- The block hangs from the wrist of a rover's arm and carries four tools, one on each side.
- Datum: the middle of its top face.
- Wrist joint above: a round pot 44 mm across, held by four M3 screws on a 22 mm circle at 45°. The screws are driven from below.
- Leads from the wrist come down at the middle, in a 12 mm bush, and 11.5 mm to one side, in an 8 mm bush.
- Each tool has a flange 60 mm wide and 74 mm high, with M3 screws at 32 × 60 mm and its lead in the middle.
- Plugs and a splice for all tool leads need room under the wrist.
- Tools weigh 2 kg in all. The arm's shoulder, 1.09 m away, has almost no torque to spare.
- Dry dust. Two a year.

Weight at the end of the arm costs most, so the block is a hollow box. Milled from 6061 with 5 mm walls, it weighs about 0.32 kg. A solid one would weigh 1 kg and add some 7 N m at the shoulder.

The outside is 66 mm square and 86 mm high, which gives every tool flange a full flat seat. The M3 threads go straight into the 5 mm walls, and a 20 mm hole in each face passes the tool's lead.

The pocket is open below. The wrist's screws are driven through it, and the plugs are joined in it. It is 81 mm deep, and its corners have a 10 mm radius, so a stout 20 mm cutter can reach the bottom. Dust can enter from below, which I accept for the access.

CAD program (OpenSCAD, mm):

```openscad
// Turret block.

$fn = 96;
eps = 0.01;

CLEAR_3 = 3.4;
LEAD_HOLE = 12;
SMALL_CASE = 36;
SMALL_PCD = 22;
PORT_D = 8;      // the opening over an actuator's socket or pigtail
PORT_IN = 6.5;   // its distance from the rim
TURRET_W = 66;
TURRET_H = 86;
TURRET_WALL = 5;
TOOL_SCREWS = [32, 60];

module rounded_square(w, r) {
    offset(r) square(w - 2 * r, center = true);
}

// A hole down from the current origin.
module bore(d, depth) {
    translate([0, 0, -depth - eps])
        cylinder(d = d, h = depth + 2 * eps);
}

module actuator_holes() {
    for (a = [45 : 90 : 315])
        rotate([0, 0, a])
            translate([SMALL_PCD / 2, 0, 0])
                bore(CLEAR_3, TURRET_WALL);
}

module tool_holes() {
    for (sx = [-1, 1], sy = [-1, 1])
        translate([sx * TOOL_SCREWS[0] / 2, sy * TOOL_SCREWS[1] / 2, 0])
            bore(3, TURRET_WALL);
}

module tool_faces() {
    for (a = [0 : 90 : 270])
        rotate([0, 0, a])
            translate([TURRET_W / 2, 0, -TURRET_H / 2])
                rotate([90, 0, 90])
                    children();
}

difference() {
    translate([0, 0, -TURRET_H])
        linear_extrude(TURRET_H)
            rounded_square(TURRET_W, 3);
    translate([0, 0, -TURRET_H - eps])
        linear_extrude(TURRET_H - TURRET_WALL + eps)
            rounded_square(TURRET_W - 2 * TURRET_WALL, 10);
    bore(LEAD_HOLE, TURRET_WALL);
    translate([PORT_IN - SMALL_CASE / 2, 0, 0])
        bore(PORT_D, TURRET_WALL);
    actuator_holes();
    tool_faces() {
        bore(20, TURRET_WALL);
        tool_holes();
    }
}
```
